Please design the left half of the back pack that hinges a toy boxer's head. Datum: the hinge axis (sideways) and the middle plane; mm.

- Head lever: hub 8 wide; 4 mm pins reaching 9.5 out; its arm passes forward 4 above the axis. Upright, a sprung tongue 2.4 wide hangs down, its nib 11 from the axis, forward and 23° below level; it must click there. The lever's rear flat, 3.5 from the axis, faces up and 20° to the rear when upright; it must be stopped after the head has fallen back 150°, with up to 0.19 N m.
- Spine: rear face 18.7 ahead; 3 mm hole, 3.5 deep, 13 out and 13.5 below.
- Right half: 3 mm pegs, 4.5 long, at 14.9 ahead, 0.3 above, and 0.9 ahead, 12.1 below.
- Room: the arm's truss swings past a corner 16 out and 4 behind; another plate starts 17 below.

40,000 a year.

The head's pins have to be trapped from both sides, which is why the pack splits on the middle plane. This half is a box 15.4 mm wide, open at that plane and along the lever's path.

A 6.4 mm boss carries the pin in a 4.25 mm bearing, 5.8 mm deep. Its face stands 4.2 mm out, which leaves the hub 0.2 mm.

Two ribs face the lever. One is a beak that overlaps the nib's path by 0.45 mm, so the tongue must bend to pass. The other is a bar under the hinge that stiffens the back wall, on whose notched edge the lever's flat lands at 150°; the bar itself lies 0.2 mm lower. Both run the full depth of the box to its side wall, so the blow goes into the shell.

Two deep 3 mm sockets take the other half's pegs, and one 3 mm peg, 3.3 mm long, enters the spine. The piece is injection moulded in ABS. The parting runs through that peg, because it lies across the draw.

The part in CadQuery (millimetres):

```python
"""Left pack. The hinge axis lies along y at x = 33.5, z = 136.5, and the middle plane is y = 0; +x is to the rear, -y out to the left and +z up."""

import math
import cadquery as cq

DRAFT, PIN_DRAFT = 1.0, 0.6
GAP = 0.2
PLAY = 0.25
LEAD_IN = 0.3
PRESS = 0.02
CRUSH = 0.2
PEG = 3
AXLE = 4
SPINE_FRONT = 11.3
SPINE_BACK = 14.8
PACK_PEG = (13, 123)
PACK_TOP = 140.5
PACK_OUT = 15.4
NECK = (33.5, 136.5)
NECK_HALF = 4
CLICK_HALF = 1.2
CLICK_R = 11
CLICK_ANGLE = 203
CLICK_CATCH = 0.45
SIDE = cq.Plane.named("XZ")
END = cq.Plane.named("YZ")


def tan(degrees):
    return math.tan(math.radians(degrees))


def polar(at, radius, degrees):
    return at[0] + radius * math.cos(math.radians(degrees)), at[1] + radius * math.sin(math.radians(degrees))


def heading(a, b):
    return math.degrees(math.atan2(b[1] - a[1], b[0] - a[0]))


def spot(on, at, height=0):
    return on.toWorldCoords((at[0], at[1], height))


def rect(u0, v0, u1, v1, radius=0):
    return [(u0, v0, radius), (u1, v0, radius), (u1, v1, radius), (u0, v1, radius)]


def bar(a, b, width, radius=0):
    """The outline of a straight bar from a to b."""
    way = heading(a, b)
    return [(*polar(p, width / 2, way + turn), radius) for p, turn in ((a, -90), (b, -90), (b, 90), (a, 90))]


def both(half):
    """A symmetric outline from its half at positive u."""
    return half + [(-p[0], *p[1:]) for p in reversed(half) if p[0]]


def outline(on, points, height, inset=0):
    """A closed wire with rounded corners, drawn inset from the points."""
    corners = [cq.Vector(p[0], p[1]) for p in points]
    count = len(corners)
    hand = math.copysign(1, sum(corners[k - 1].cross(corners[k]).z for k in range(count)))
    ways = [(corners[(k + 1) % count] - corners[k]).normalized() for k in range(count)]
    inward = [cq.Vector(-w.y, w.x) * hand for w in ways]
    corners = [c + (inward[k - 1] + inward[k]) * (inset / (1 + inward[k - 1].dot(inward[k]))) for k, c in enumerate(corners)]
    runs = []
    for k, (corner, point) in enumerate(zip(corners, points)):
        if len(point) < 3 or not point[2]:
            runs.append([corner])
            continue
        turn = math.acos(max(-1, min(1, ways[k - 1].dot(ways[k]))))
        radius = max(point[2] - inset * math.copysign(1, hand * ways[k - 1].cross(ways[k]).z), 0.3)
        leg = min(radius * math.tan(turn / 2), 0.48 * (corner - corners[k - 1]).Length, 0.48 * (corner - corners[(k + 1) % count]).Length)
        crown = corner + (ways[k] - ways[k - 1]).normalized() * (leg * math.tan(turn / 4))
        runs.append([corner - ways[k - 1] * leg, crown, corner + ways[k] * leg])
    runs = [[(p.x, p.y) for p in run] for run in runs]
    sketch = cq.Workplane(on).workplane(offset=height).moveTo(*runs[0][0])
    for run, following in zip(runs, runs[1:] + runs[:1]):
        if len(run) == 3:
            sketch = sketch.threePointArc(run[1], run[2])
        sketch = sketch.lineTo(*following[0])
    return sketch.wire().val()


def drafted(on, points, start, end, edge=0, draft=DRAFT):
    """A drafted extrusion, full size at start, with its far edge chamfered."""
    way, lean = math.copysign(1, end - start), tan(draft) * (abs(end - start) - edge)
    wires = [outline(on, points, start), outline(on, points, end - way * edge, lean)]
    if edge:
        wires.append(outline(on, points, end, lean + edge))
    return cq.Solid.makeLoft(wires, True)


def turned(start, toward, steps):
    """A round bar; steps: (diameter, distance from start)."""
    along = (toward - start).normalized()
    across = along.cross(cq.Vector(0.3, 0.5, 0.8)).normalized()
    profile = [(0, steps[0][1]), *((d / 2, t) for d, t in steps), (0, steps[-1][1])]
    return (
        cq.Workplane(cq.Plane(start, across, across.cross(along)))
        .polyline(profile)
        .close()
        .revolve(360, (0, 0), (0, 1))
    )


def boss(on, at, d, start, end):
    length = abs(end - start)
    return turned(spot(on, at, start), spot(on, at, end), [(d, 0), (d - 2 * tan(DRAFT) * length, length)])


def pin(on, at, d, root, tip):
    """A drafted pin with a lead-in; it starts a little inside the face that carries it."""
    length = abs(tip - root)
    end = d - 2 * tan(PIN_DRAFT) * (length - LEAD_IN)
    return turned(spot(on, at, root), spot(on, at, tip), [(d + tan(PIN_DRAFT), -0.5), (end, length - LEAD_IN), (end - 2 * LEAD_IN, length)])


def peg(on, at, d, root, tip):
    """A pin that presses into a socket of size d; two sharp ribs crush and take up the moulds' scatter."""
    length, way = abs(tip - root), math.copysign(1, tip - root)

    def ribs(depth, sunk):
        crest = (d + CRUSH) / 2 - depth * tan(PIN_DRAFT) - sunk
        return outline(on, [(at[0] + u, at[1] + v) for u, v in both([(crest - 0.35, -0.35), (crest, 0), (crest - 0.35, 0.35)])], root + way * depth)

    return pin(on, at, d + PRESS, root, tip).union(
        cq.Solid.makeLoft([ribs(-0.3, 0), ribs(length - 1, 0), ribs(length - 0.4, 0.2)], True)
    )


def socket(on, at, d, mouth, floor, lead_in=LEAD_IN):
    """A drafted hole with a lead-in at its mouth."""
    depth, slope = abs(floor - mouth), 2 * tan(PIN_DRAFT)
    return turned(spot(on, at, mouth), spot(on, at, floor), [(d + 2 * lead_in, 0), (d - slope * lead_in, lead_in), (d - slope * depth, depth)])


def bearing(on, at, d, mouth, floor):
    """A hole in which a pin of size d runs."""
    return socket(on, at, d + PLAY, mouth, floor)


PACK_JOINT = ((18.6, 136.8), (32.6, 124.4))


def pack_half():
    side = [(SPINE_BACK, 120), (33, 120, 1), (37, 124, 1), (37, 137.8, 1), (34.3, PACK_TOP, 1), (SPINE_BACK, PACK_TOP)]
    stop = polar(NECK, 3.55, -80)
    body = (
        cq.Workplane(obj=drafted(SIDE, side, PACK_PEG[0], 0))
        .union(drafted(SIDE, side, PACK_PEG[0], PACK_OUT, 1.6))
        .cut(drafted(SIDE, [(16.5, 121.7), (32.3, 121.7), (35.3, 124.7), (35.3, 136.3), (32.8, 138.8), (16.5, 138.8)], 0, 11.4))
        .cut(drafted(SIDE, [(12, 125.5), (29.5, 125.5, 4.5), (29.5, 135, 4.5), (12, 135)], PACK_OUT, 13.1, 1.4))
    )
    for slot in (((31.5, 135), (33.5, 136.5)), ((31.3, 125.3), (33.6, 123.8))):
        body = body.cut(drafted(SIDE, bar(*slot, 1.3, radius=0.6), PACK_OUT, PACK_OUT - 0.7))
    body = body.union(boss(SIDE, NECK, 6.4, 11.5, NECK_HALF + GAP))
    for at in PACK_JOINT:
        body = body.union(drafted(SIDE, rect(at[0] - 3, at[1] - 3, at[0] + 3, at[1] + 3, 2.2), 11.5, 0))
    body = body.union(drafted(SIDE, bar(polar(polar(stop, 1, -80), -2, 10), polar(polar(stop, 1, -80), 2, 10), 2), 11.5, 0))
    beak = [polar(NECK, CLICK_R - CLICK_CATCH, CLICK_ANGLE - 6), polar(NECK, CLICK_R + 0.3, CLICK_ANGLE + 2), (22, 131.7), (19.5, 134.6), (21.2, 136.4)]
    return (
        body.union(drafted(SIDE, beak, 0, 11.5, draft=-PIN_DRAFT))  # the neck lever's nib clicks under it
        .cut(drafted(SIDE, rect(22.1, 138, 28.5, 143), 0, CLICK_HALF + 0.4))
        .cut(socket(SIDE, (24.2, 137.3), 1.8, PACK_OUT, PACK_OUT - 0.9, 0.1))
        .cut(drafted(SIDE, [(27.5, 143), (27.5, 135), polar(stop, -5, 10), polar(stop, 6, 10), (40, 143)], 0, NECK_HALF + GAP, draft=PIN_DRAFT))
        .cut(bearing(SIDE, NECK, AXLE, NECK_HALF + GAP, 10))
        .union(peg(END, (-PACK_PEG[0], PACK_PEG[1]), PEG, SPINE_BACK, SPINE_FRONT + 0.2))
    )


part = pack_half()
for at in PACK_JOINT:
    part = part.cut(socket(SIDE, at, PEG, 0, 12))

result = part
```
